A sleeve on a switch board guides, latches and shields one QSFP+ module. In mm: x from port centre, y from board, z from connector pegs towards the mouth.
- Holes 1.05 ±0.05, unsoldered: x 9.5, z -7.6, 3.1, 12.1, 21.1, 30.1; x -9.5, z -3.1, 7.6, 16.6, 25.6, 34.6; z -12.8, x -5, 2.2.
- Connector: 18.2 wide, 5.35 high, to z 4.
- Module: 18.35x8.5; latch shoulders z 30, y 6.1, pull 125 N; stop face z 0.1, push 60 N.
- Sink boss 13.7x29.9, z 15.35, through the top (y 9.7). Its clip pulls up 18 N at y 6.9, z 5.1 and 25.6; stops at y 5.6.
- Mouth, z 42.05: contact strips 17 and 7.9 wide hook flush; frame barbs, 1.9 wide, enter at z 40.8, mid-side and top x ±4.35.
- Light pipe: rear holes 2.1, x ±5.65, y 7.65; side openings 3x2, z 0, y 7.75.
- 300,000 yearly.

Hole rows 19 apart and a module 18.35 wide leave room only for thin sheet, so I fold one blank of 0.25 hard nickel silver in a progressive die. Pins, latches and stop all come from it.

Each latch is a tongue 2 wide leaning in 12 degrees, with its tip at the module's shoulder. The pull puts 64 N along it, or 128 MPa. The stop tab is 10 wide and hangs 1.4 from the roof.

The pins have needle eyes, because a solid blade cannot follow holes from 1.00 to 1.10. Their bellies are 1.23 across the corners.

The floor folds in from one wall and is staked on four dovetails of the other. It is sheared at three pins, since our die folds no flange past a standing pin. It begins ahead of the connector.

Lances in the side walls catch the clip from above and stop it from below. Notches 0.15 deep keep the contact strips flush with the front edge.

The part in CadQuery (millimetres):

```python
"""Cage.

x and y are the brief's; z runs from the outside of the rear wall, so the connector's pegs lie at z 12.9 (PEG_Z).
"""

import cadquery as cq
from math import cos, radians, sin, tan

T, FOLD_R, REAR_R, CORNER_R = 0.25, 0.2, 0.35, 0.2
PORT_W = 18.75
PORT_H = 8.8
ROOF_Y = 9.7
FRONT_Z, WALL_END, FLOOR_END, EDGE_Y = 54.95, 0.7, 17, 1.2
LAP = 0.025  # play between sheets that lie on each other
WALL_X, FLOOR_Y = PORT_W / 2 + T, ROOF_Y - PORT_H - 2 * T
PORT_Y = (ROOF_Y + FLOOR_Y) / 2
FOLD_X, FOLD_TOP, FOLD_LOW = PORT_W / 2 - FOLD_R, ROOF_Y - T - FOLD_R, FLOOR_Y + T + FOLD_R
PEG_Z, PIN_PITCH, PIN_NEAR, PIN_FAR = 12.9, 9, 3.1, 7.6
PINS = {1: [PEG_Z - PIN_FAR] + [PEG_Z + PIN_NEAR + n * PIN_PITCH for n in range(4)],
        -1: [PEG_Z - PIN_NEAR] + [PEG_Z + PIN_FAR + n * PIN_PITCH for n in range(4)]}
REAR_PINS = (-5, 2.2)
PIN_W, PIN_L = 0.9, 2.05
BELLY_W, BELLY_L, BELLY_Y, TIP_W = 1.2, 0.5, 0.85, 0.7  # 0.18 tight across its corners, with a lead-in
EYE_L, EYE_END, LEG = 1.9, 0.25, 0.3  # the needle eye, whose two legs give in the hole
SHOULDER_W, SHOULDER_R = 2.6, 0.3
NOTCH_W, NOTCH_X = 4, 4.5
DOVETAIL_X, DOVETAIL_FLARE, SEAM_GAP = -5.5, 0.5, 0.04
SHEARS, SHEAR_W = PINS[1][2:], 0.02
FLOOR_HOLE_X, FLOOR_HOLE = -7.6, (2.2, 2)
LATCH_Y, LATCH_W, LATCH_TIP, LATCH_ROOT, LATCH_ANGLE, LATCH_R = 6.1, 2, 42.9, 48, 12, 1
SLOT, SLOT_END = 0.4, 42.3
LATCH_L = (LATCH_ROOT - LATCH_TIP - (LATCH_R + T) * sin(radians(LATCH_ANGLE))) / cos(radians(LATCH_ANGLE))
STOP_W, STOP_DROP, LATCH_TO_STOP, RELIEF = 10, 1.4, 29.9, 0.5
STOP_Z = LATCH_TIP - LATCH_TO_STOP
STOP_ROOT = STOP_Z - T - FOLD_R
REAR_FOLD_W, REAR_LOW, REAR_TOP = 18, 1, 8.6
EAR_X, EAR_LOW_Z, EAR_Z, EAR_W, EAR_R = WALL_X + LAP, 1.7, 4.7, 2.9, 0.5
LOCK_Y, LOCK_Z, LOCK_W, LOCK_L, LOCK_RISE, LOCK_PLAY = 3.2, 3.3, 1, 1.2, 18, 0.2
PIPE_D, PIPE_X, PIPE_Y, OVAL = 2.1, 5.65, 7.65, (3, 2)
OVAL_Y = 7.75
SINK_Z = 28.25
BOSS_W = 13.7
BOSS_L = 29.9
BOSS_PLAY = 0.15
CATCHES = (-10.25, 10.25)
CATCH_Y = 6.9
CLIP_STOP_Y = 5.6
CATCH_W, CATCH_L, CATCH_H = 2.5, 1.2, 0.35  # open at their ends, as no louvre tool forms so low a hood
SPRING_T = 0.05
FINGER_PITCH = 2.9
LONG_W = 17
SHORT_W = 7.9
HOOK_R = 0.1
HOOK_Z, HOOK_PLAY = FRONT_Z - HOOK_R - SPRING_T, 0.05  # each hook lies in a notch of that edge
FLANGE_Z = 53.7
ROOF_LUGS = (-1.5 * FINGER_PITCH, 1.5 * FINGER_PITCH)
BARB_HOLE = (2.2, 1.15)
BARB_PLAY = 0.2
BARB_HOLE_Z = FLANGE_Z + BARB_PLAY - BARB_HOLE[1] / 2


def bent_strip(plane, start, heading, steps):
    """Section of a strip whose middle runs from start through (straight, bend angle, inside radius) steps."""
    def advance(station, length, turn):
        x, y, way = station
        along = radians(way + turn / 2)
        return x + length * cos(along), y + length * sin(along), way + turn

    def skin(station, offset):
        x, y, way = station
        return x - offset * sin(radians(way)), y + offset * cos(radians(way))

    legs, station = [], (start[0], start[1], heading)
    for straight, angle, radius in steps:
        if straight:
            end = advance(station, straight, 0)
            legs.append((station, end))
            station = end
        if angle:
            chord = 2 * (radius + T / 2) * sin(radians(abs(angle) / 4))
            middle = advance(station, chord, angle / 2)
            end = advance(middle, chord, angle / 2)
            legs.append((station, middle, end))
            station = end

    section = plane.moveTo(*skin(legs[0][0], -T / 2))
    for offset, run in ((-T / 2, legs), (T / 2, [leg[::-1] for leg in reversed(legs)])):
        for leg in run:
            points = [skin(s, offset) for s in leg[1:]]
            if len(points) == 2:
                section = section.threePointArc(*points)
            else:
                section = section.lineTo(*points[0])
        if offset < 0:
            section = section.lineTo(*skin(station, T / 2))
    return section.close()


def patch(u0, u1, v0, v1, radius=0):
    """A flat rectangle of sheet between two pairs of sizes."""
    sheet = cq.Workplane("XY").box(u1 - u0, v1 - v0, T, centered=False).translate((u0, v0, 0))
    return sheet.edges("|Z").fillet(radius) if radius else sheet


def window(u, v, size, radius):
    """A rounded rectangle of sheet about its middle."""
    return patch(u - size[0] / 2, u + size[0] / 2, v - size[1] / 2, v + size[1] / 2, radius)


def lay(sheet, plane, origin):
    """A flat sheet, laid on a named plane."""
    return cq.Workplane(obj=sheet.val().moved(cq.Location(cq.Plane.named(plane, origin))))


def spans(side):
    """The stretches of a wall's lower edge between its pins."""
    pins = PINS[side][1:]
    return list(zip([z + NOTCH_W / 2 for z in pins], [z - NOTCH_W / 2 for z in pins[1:]] + [FRONT_Z]))


DOVETAILS = spans(-1)


def hook_notch(middle, width):
    """The notch in a wall's front edge that places an EMI spring."""
    return patch(middle - width / 2 - HOOK_PLAY, middle + width / 2 + HOOK_PLAY, HOOK_Z, FRONT_Z)


def pin_sheet():
    """A compliant pin on its shoulder, pointing to -x from the board's face."""
    def outline(start, start_w, belly_w, end, end_w):
        flank = [(start, start_w), (BELLY_L / 2 - BELLY_Y, belly_w), (-BELLY_L / 2 - BELLY_Y, belly_w), (end, end_w)]
        return [(x, w / 2) for x, w in flank] + [(x, -w / 2) for x, w in reversed(flank)]

    eye = (
        cq.Workplane("XY")
        .polyline(outline(LEG - PIN_L + EYE_L, EYE_END, BELLY_W - 2 * LEG, LEG - PIN_L, EYE_END)).close()
        .extrude(T)
        .edges("|Z").fillet(CORNER_R / 2)
    )
    shank = cq.Workplane("XY").polyline(outline(0, PIN_W, BELLY_W, -PIN_L, TIP_W)).close().extrude(T)
    return patch(0, 2 * EDGE_Y, -SHOULDER_W / 2, SHOULDER_W / 2, SHOULDER_R).union(shank).cut(eye)


def wall_sheet(side):
    """A side wall in y and z, without its latch tongue."""
    pin = pin_sheet()
    wall = patch(EDGE_Y, FOLD_TOP, WALL_END, FRONT_Z)
    for z0, z1 in spans(side):
        wall = wall.union(patch(FOLD_LOW, EDGE_Y, z0, z1))
    for z in PINS[side]:
        wall = wall.union(pin.translate((0, z, 0)))
    wall = wall.edges("|Z").filter(lambda e: abs(e.Center().x - EDGE_Y) < 0.01).fillet(CORNER_R)

    latch_slot = patch(LATCH_Y - LATCH_W / 2 - SLOT, LATCH_Y + LATCH_W / 2 + SLOT, SLOT_END, LATCH_ROOT)
    latch_slot = latch_slot.edges("|Z and <Y").fillet(CORNER_R)
    slot_ends = (
        cq.Workplane("XY")
        .pushPoints([(LATCH_Y + way * (LATCH_W + SLOT) / 2, LATCH_ROOT) for way in (-1, 1)])
        .slot2D(2 * SLOT, SLOT, 90)
        .extrude(T)
    )
    oval = cq.Workplane("XY").pushPoints([(OVAL_Y, PEG_Z)]).slot2D(*OVAL, 90).extrude(T)
    return (
        wall.cut(latch_slot)
        .cut(slot_ends)
        .cut(oval)
        .cut(window(PORT_Y, BARB_HOLE_Z, BARB_HOLE, T / 2))
        .cut(hook_notch(PORT_Y, SHORT_W))
    )


def roof_sheet():
    """The roof in x and z."""
    half_w, half_l = BOSS_W / 2 + BOSS_PLAY, BOSS_L / 2 + BOSS_PLAY  # the window for the sink's boss
    roof = (
        patch(-FOLD_X, FOLD_X, WALL_END, FRONT_Z)
        .union(patch(-REAR_FOLD_W / 2, REAR_FOLD_W / 2, REAR_R + T, WALL_END))
        .cut(patch(-half_w, half_w, SINK_Z - half_l, SINK_Z + half_l, CORNER_R))
        .cut(patch(-STOP_W / 2 - RELIEF, STOP_W / 2 + RELIEF, STOP_ROOT - RELIEF, SINK_Z, CORNER_R))
        .union(patch(-STOP_W / 2, STOP_W / 2, STOP_ROOT - RELIEF, STOP_ROOT))
    )
    for x in ROOF_LUGS:
        roof = roof.cut(window(x, BARB_HOLE_Z, BARB_HOLE, T / 2))
    return roof.cut(hook_notch(0, LONG_W))


def dovetail_sheet(gap=0):
    """The far wall's tabs in x and z, as they lie in the floor, grown by a gap."""
    tabs = cq.Workplane("XY")
    neck = -FOLD_X + 2 * T
    for z0, z1 in DOVETAILS:
        tab = cq.Workplane("XY").polyline([
            (-FOLD_X, z0), (neck, z0), (DOVETAIL_X, z0 - DOVETAIL_FLARE), (DOVETAIL_X, z1 + DOVETAIL_FLARE),
            (neck, z1), (-FOLD_X, z1)]).close()
        if gap:
            tab = tab.offset2D(gap, "intersection")
        tabs = tabs.union(tab.extrude(T).edges("|Z and >X").fillet(CORNER_R + gap))
    return tabs


def floor_sheet():
    """The floor in x and z; it is notched at the near pins, and ends ahead of the connector."""
    floor = patch(-PORT_W / 2 + SEAM_GAP, FOLD_X, FLOOR_END, FRONT_Z)
    for z in PINS[1][1:]:
        floor = floor.cut(patch(NOTCH_X, WALL_X, z - NOTCH_W / 2, z + NOTCH_W / 2, CORNER_R))
    for z0, z1 in DOVETAILS:
        floor = floor.cut(patch(-WALL_X, -FOLD_X, z0 - SEAM_GAP, z1 + SEAM_GAP))
    floor = floor.cut(dovetail_sheet(SEAM_GAP)).cut(hook_notch(0, LONG_W))
    for z in SHEARS:
        floor = floor.cut(patch(-PORT_W / 2, PORT_W / 2, z - SHEAR_W / 2, z + SHEAR_W / 2))
    return floor


def seam_sheet():
    """The dovetails, with the window in the third."""
    return (
        dovetail_sheet()
        .cut(patch(-FOLD_X, 0, FRONT_Z, FRONT_Z + 2 * DOVETAIL_FLARE))
        .cut(window(FLOOR_HOLE_X, sum(DOVETAILS[2]) / 2, FLOOR_HOLE, CORNER_R))
        .cut(hook_notch(0, LONG_W))
    )


def rear_sheet():
    """The rear wall in x and y."""
    pin = pin_sheet().rotate((0, 0, 0), (0, 0, 1), 90)
    rear = patch(REAR_R - EAR_X, EAR_X - REAR_R, REAR_LOW, REAR_TOP)
    rear = rear.union(patch(-REAR_FOLD_W / 2, REAR_FOLD_W / 2, REAR_TOP, ROOF_Y - T - REAR_R))
    for x in REAR_PINS:
        rear = rear.union(pin.translate((x, 0, 0)))
    rear = (
        rear.edges("|Z")
        .filter(lambda e: abs(e.Center().y - REAR_LOW) < 0.01 and abs(e.Center().x) < FOLD_X)
        .fillet(SHOULDER_R)
    )
    pipes = cq.Workplane("XY").pushPoints([(-PIPE_X, PIPE_Y), (PIPE_X, PIPE_Y)]).circle(PIPE_D / 2).extrude(T)
    return rear.cut(pipes)


def ear_sheet():
    """An ear of the rear wall in y and z; its window drops over the lock."""
    ear = patch(REAR_LOW, REAR_TOP, REAR_R + T, EAR_LOW_Z)
    ear = ear.union(patch(LOCK_Y - EAR_W / 2, LOCK_Y + EAR_W / 2, EAR_LOW_Z, EAR_Z))
    ear = ear.edges("|Z and >Y").fillet(EAR_R)
    ear = ear.edges("|Z").filter(lambda e: abs(e.Center().y - EAR_LOW_Z) < 0.01).fillet(CORNER_R)
    return ear.cut(window(LOCK_Y, LOCK_Z, (LOCK_W + 2 * LOCK_PLAY, LOCK_L + 2 * LOCK_PLAY), T / 2))


def catch(plane):
    """A lance whose end lies at y = 0; from its root at +y it steps out of the wall's middle toward +x."""
    ramp = (CATCH_H - 2 * T * (1 - cos(radians(45)))) / sin(radians(45))
    land = CATCH_L - CATCH_H - T * tan(radians(45 / 2))
    steps = [(land, 45, T / 2), (ramp, -45, T / 2)]
    return bent_strip(cq.Workplane(plane), (CATCH_H, 0), 90, steps).extrude(CATCH_W / 2, both=True)


# roof, and the stop tab that hangs from it
cage = lay(roof_sheet(), "XZ", (0, ROOF_Y, 0))
stop = bent_strip(cq.Workplane("YZ"), (ROOF_Y - T / 2, STOP_ROOT), 90,
                  [(0, 90, FOLD_R), (STOP_DROP - FOLD_R, 0, 0)])
cage = cage.union(stop.extrude(STOP_W / 2, both=True))

# side walls, folded down from the roof
for side in (1, -1):
    middle = side * (WALL_X - T / 2)
    fold = bent_strip(cq.Workplane("XY", origin=(0, 0, WALL_END)), (middle, FOLD_TOP), 90, [(0, side * 90, FOLD_R)])
    cage = cage.union(fold.extrude(FRONT_Z - WALL_END))
    cage = cage.union(lay(wall_sheet(side), "YZ", (middle - T / 2, 0, 0)))

# floor, folded in from the near wall, and dovetails from the far wall
for side, sheet in ((1, floor_sheet()), (-1, seam_sheet())):
    for z0, z1 in spans(side):
        fold = bent_strip(cq.Workplane("XY", origin=(0, 0, z0)), (side * (WALL_X - T / 2), FOLD_LOW), -90,
                          [(0, -side * 90, FOLD_R)])
        cage = cage.union(fold.extrude(z1 - z0))
    cage = cage.union(lay(sheet, "XZ", (0, FLOOR_Y + T, 0)))

# rear wall, folded down from the roof, and its ears
fold = bent_strip(cq.Workplane("YZ"), (ROOF_Y - T / 2, REAR_R + T), -90, [(0, -90, REAR_R)])
cage = cage.union(fold.extrude(REAR_FOLD_W / 2, both=True))
cage = cage.union(rear_sheet())
for side in (1, -1):
    middle = side * (EAR_X + T / 2)
    fold = bent_strip(cq.Workplane("XZ", origin=(0, REAR_LOW, 0)), (middle, REAR_R + T), -90,
                      [(0, -side * 90, REAR_R)])
    cage = cage.union(fold.extrude(REAR_LOW - REAR_TOP))
    cage = cage.union(lay(ear_sheet(), "YZ", (middle - T / 2, 0, 0)))

for side in (1, -1):
    middle = side * (WALL_X - T / 2)
    # latch tongue, bent into the port
    tongue = bent_strip(cq.Workplane("XZ", origin=(0, LATCH_Y, 0)), (middle, LATCH_ROOT), -90,
                        [(0, -side * LATCH_ANGLE, LATCH_R), (LATCH_L, 0, 0)])
    cage = cage.union(tongue.extrude(LATCH_W / 2, both=True))
    # lanced lock for the ear
    cage = cage.cut(cq.Workplane("XY", origin=(middle, LOCK_Y, LOCK_Z)).box(T, LOCK_W, LOCK_L))
    lock = bent_strip(cq.Workplane("XZ", origin=(0, LOCK_Y, 0)), (middle, LOCK_Z - LOCK_L / 2), 90,
                      [(0, -side * LOCK_RISE, T / 2), (LOCK_L - T / 2, 0, 0)])
    cage = cage.union(lock.extrude(LOCK_W / 2, both=True))
    # catches for the clip, and stops that face them
    for z in CATCHES:
        for y, way in ((CATCH_Y, 1), (CLIP_STOP_Y, -1)):
            plane = cq.Plane((middle, y, SINK_Z + z), (side, 0, 0), (0, 0, side * way))
            cage = cage.cut(cq.Workplane(plane).box(T, CATCH_L, CATCH_W, centered=(True, False, True)))
            cage = cage.union(catch(plane))

result = cage
```
